Closes the back of a 2U steel server box and holds up the rear end of an inner deck. Datum: x from the middle, y from the box's front, z from the floor's underside, in mm.

- Box: walls' inner faces x ±218, floor top z 1, rear edge y 799, lid underside z 87. Rivet holes at y 791: floor x ±110 and ±195, walls z 15 and 58.
- Power supplies slide out through x ±74.25, z 1 to 41.
- Deck: M3 threads at x ±81.5, z 25, on faces at y 798; about 30 N in all.
- Ports standing on z 47.5: network 16 × 13.5 at x −64, −45, −26; USB 14.6 × 15.6 at x 33. Video socket: nose 29.8 × 8, middle at x 62, z 53.8.
- Card ports: x −67 to 0, z 65 to 82.
- Riser bracket: M3 threads at x 27 and 58, z 72.5, on a face at y 794; its top sheet (z 84.5 to 85.5) spans x −70 to 68, with two round lobes, 9 mm across, that reach y 795 at x ±45.
- Two card cages exhaust at y 767, between x 89 and 194.6 each side, from the floor to z 84.5; their inner walls (x 88 to 89, from z 3 up) and tops run on to y 787.5. Hot air must not turn back inside.
- Lid screws: M3 at x ±90, z 81.
- 3,000 a year.

The panel is mostly openings, with flanges on every side, so it is 1.0 mm galvanised steel, turret punched and folded on a press brake.

Flanges 13 mm deep lie on the floor and against the walls and take the rivets. An 11 mm top flange stiffens the edge from wall to wall; a notch in it, 143 mm long and 6.5 mm deep (7.5 mm at the two lobes), lets the riser bracket's sheet in from above.

The card cages' exhausts lie 31 mm in front of the panel. Flaps folded in from the sides of each exhaust window reach to y 767.5. They are cut from the window's own sheet, so they stand only from z 7 to 76. Alone they would let hot air turn back inside above and below them: 8.5 mm would stay open under the cage's top and 6 mm over the floor, for 31 mm at the outer edge and 10.5 mm at the inner one. So flame-retardant foam 3 mm thick and 85 mm high is stuck to the side of each flap that faces away from the exhaust, before the panel goes into the box: 31.5 mm wide on the outer flaps, cut out round the floor's rivet, and 11 mm wide next to the panel on the inner ones, cut out round the lid's screw. It is at least 0.5 mm larger than its space in height and width, so it presses on the floor, the top flange and the cage. The 0.5 mm that stays open between each cage's top and the top flange lets the cage in from above.

The box's designer is asked for a foam strip 3 mm thick, 5 mm wide and 19 mm long on the floor under each cage's inner wall, from y 767 to the panel's floor flange at y 786. Without it 2 mm stays open there.

The wall rivets' holes go through the side flanges only. Cut from wall to wall, they would put two 3.3 mm holes in each flap.

The riser bracket's face is 4 mm in front of the sheet. Two embossed dimples 4 mm high meet it, so its screws don't bend the panel. The deck's screws pass through plain 3.4 mm holes. The lid's screws need thread, so their holes are drawn into collars and tapped M3. Spare areas between the ports carry 4.2 mm square vents.

The part in FreeCAD (millimetres):

```python
"""Rear panel."""

import FreeCAD as App
import Part
from FreeCAD import Vector

SIDES = (-1, 1)


def both(points):
    return [(side * x, y) for x, y in points for side in SIDES]


def row(middle, pitch, count):
    return [middle + (k - (count - 1) / 2) * pitch for k in range(count)]


def grid(xs, ys):
    return [(x, y) for x in xs for y in ys]


T = 1
RIVET_HOLE = 3.3
STANDOFF_H = 4
M3_CLEAR, COLLAR_H = 3.4, 1
DEPTH = 800
WALL = 219
RIM = 86.5
INSIDE = WALL - T
BACK = DEPTH - T
VENT = 4.2
VENT_PITCH = 6.2
THUMB_SCREWS = both([(90, 81)])
USB = (14.6, 17, 15.6)
FRAME_DEPTH = 13
TOP_Z = 84.5
GPU_X = (88, 203)
GPU_FRAME_Y = 755
GPU_TAB_X = 203.6
GPU_LIP = 9
REAR_TAB_X = -69.8
REAR_FRAME_H = 22.5
SPINE_Y = (607, 794)
SPINE_HEAD = (-70, 68)
SPINE_LOBES, LOBE_D = both([(45, 790.5)]), 9
SPINE_SCREWS = grid((27, 58), [72.5])
DECK_X = 75.5
DECK_Z = 41.5
DECK_SCREW_X = 81.5
DECK_TAB_Z = 25
DECK_REAR_SCREWS = both([(DECK_SCREW_X, DECK_TAB_Z)])
REAR_FLOOR_RIVETS, REAR_WALL_RIVETS = both([(110, 791), (195, 791)]), grid([791], (15, 58))
BOARD_T = 2
MAIN_Z = DECK_Z + STANDOFF_H
MAIN_TOP = MAIN_Z + BOARD_T
LAN_XS, REAR_USB_X, VGA_X = (-64, -45, -26), 33, 62


def block(xs, ys, zs):
    return Part.makeBox(
        xs[1] - xs[0], ys[1] - ys[0], zs[1] - zs[0], Vector(xs[0], ys[0], zs[0])
    )


def mirrored(shape):
    return shape.mirror(Vector(0, 0, 0), Vector(1, 0, 0))


def rounded(shape, radius, bends):
    """Fillets the edge that lies furthest out in each of the directions."""
    edges = [max(shape.Edges, key=lambda e: e.CenterOfMass.dot(bend)) for bend in bends]
    return shape.makeFillet(radius, edges)


def fold(outside, hollow, *bends):
    """Bent sheet: what the hollow leaves of the outside, with both rounded at the bends."""
    return rounded(outside, 2 * T, bends).cut(rounded(hollow, T, bends))


def rods(points, d, length, y=BACK):
    """Rods at points (x, z) on the rear wall, going into the case."""
    return [
        Part.makeCylinder(d / 2, length, Vector(x, y, z), Vector(0, -1, 0)) for x, z in points
    ]


def windows(points, w, h):
    return [Part.makeBox(w, T, h, Vector(x - w / 2, BACK - T, z - h / 2)) for x, z in points]


through, edge = (BACK - T, BACK), INSIDE - 2.5
panel = block((-edge, edge), through, (3.5, RIM - 2.5))

top = block((-edge, edge), (BACK - 11, BACK), (50, RIM))
panel = panel.fuse(fold(top, top.translated(Vector(0, -T, -T)), Vector(0, 1, 1)))

# notch in the top flange, through which the riser bracket's sheet and its lobes come in from above
riser_w, riser_y = 3 - 2 * SPINE_HEAD[0], SPINE_Y[1] - 5.5
riser = block((-riser_w / 2, riser_w / 2), (riser_y - 6, riser_y + 6), (RIM - T, RIM))
riser = riser.makeFillet(3, [e for e in riser.Edges if e.BoundBox.ZLength > T / 2])
lobes = [Part.makeCylinder((LOBE_D + 1) / 2, T, Vector(x, y, RIM - T)) for x, y in SPINE_LOBES]
panel = panel.cut([riser] + lobes)

foot = block((88, edge), (BACK - 13, BACK), (T, 50))
foot = fold(foot, foot.translated(Vector(0, -T, T)), Vector(0, 1, -1))
panel = panel.fuse(foot).fuse(mirrored(foot))

panel = panel.fuse(
    fold(
        block((-INSIDE, INSIDE), (BACK - 13, BACK), (5, 68)),
        block((T - INSIDE, INSIDE - T), (BACK - 14, BACK - T), (5, 68)),
        Vector(-1, 1, 0),
        Vector(1, 1, 0),
    )
)
panel = panel.cut(block((T - DECK_X, DECK_X - T), through, (0, DECK_Z)))

inner, outer, tip = GPU_X[0] + 2.3, GPU_TAB_X - GPU_LIP, GPU_FRAME_Y + FRAME_DEPTH - 0.5
panel = panel.cut(windows(both([((inner + outer) / 2, 41.5)]), outer - inner + 6, 72))
panel = panel.cut(windows(both([(147, 70.5)]), 94, 21))

# flaps at the windows' sides reach in towards the card cages;
# foam stuck to them, not drawn here, closes the gaps above and below
near = block((inner - 5, inner), (tip, BACK), (7, 76))
near = fold(near, near.translated(Vector(-T, -T, 0)), Vector(1, 1, 0))
far = block((outer, outer + 5), (tip, BACK), (7, 76))
far = fold(far, far.translated(Vector(T, -T, 0)), Vector(-1, 1, 0))
for side in (near, far):
    panel = panel.fuse(side).fuse(mirrored(side))

vents = grid((8, 14.2, 42.5), row(74.5, VENT_PITCH, 3)) + grid(
    row(4, VENT_PITCH, 6), row(52.5, VENT_PITCH, 3)
)
panel = panel.cut(
    windows(grid(LAN_XS, [MAIN_TOP + 6.8]), 16.4, 14)
    + windows([(REAR_USB_X, MAIN_TOP + USB[2] / 2)], USB[0] + 0.4, USB[2] + 0.4)
    + windows([(VGA_X, MAIN_TOP + 6.3)], 31, 11)
    + windows([(REAR_TAB_X + 36, TOP_Z - REAR_FRAME_H / 2)], 68, 18)
    + windows(vents, VENT, VENT)
)

# embossed dimples for the riser bracket's screws
dimple_h = BACK - T - SPINE_Y[1]
for x, z in SPINE_SCREWS:
    dimple = Part.makeCone(
        7 / 2 + dimple_h, 7 / 2, dimple_h, Vector(x, BACK - T, z), Vector(0, -1, 0)
    )
    panel = panel.fuse(dimple).cut(dimple.translated(Vector(0, T, 0)))
panel = panel.cut(rods(SPINE_SCREWS, M3_CLEAR, BACK - SPINE_Y[1]))
panel = panel.cut(rods(DECK_REAR_SCREWS, M3_CLEAR, T))

# extruded and tapped M3 collars
panel = panel.fuse(rods(THUMB_SCREWS, 3 + T, COLLAR_H, BACK - T))
panel = panel.cut(rods(THUMB_SCREWS, 3, T + COLLAR_H))

floor_rivets = [
    Part.makeCylinder(RIVET_HOLE / 2, T, Vector(x, y, T)) for x, y in REAR_FLOOR_RIVETS
]
# through the side flanges only, so that the flaps stay whole
wall_rivets = [
    Part.makeCylinder(RIVET_HOLE / 2, T, Vector(x, y, z), Vector(1, 0, 0))
    for x in (-INSIDE, INSIDE - T)
    for y, z in REAR_WALL_RIVETS
]
result = panel.cut(floor_rivets + wall_rivets).removeSplitter()
Part.show(result)
```
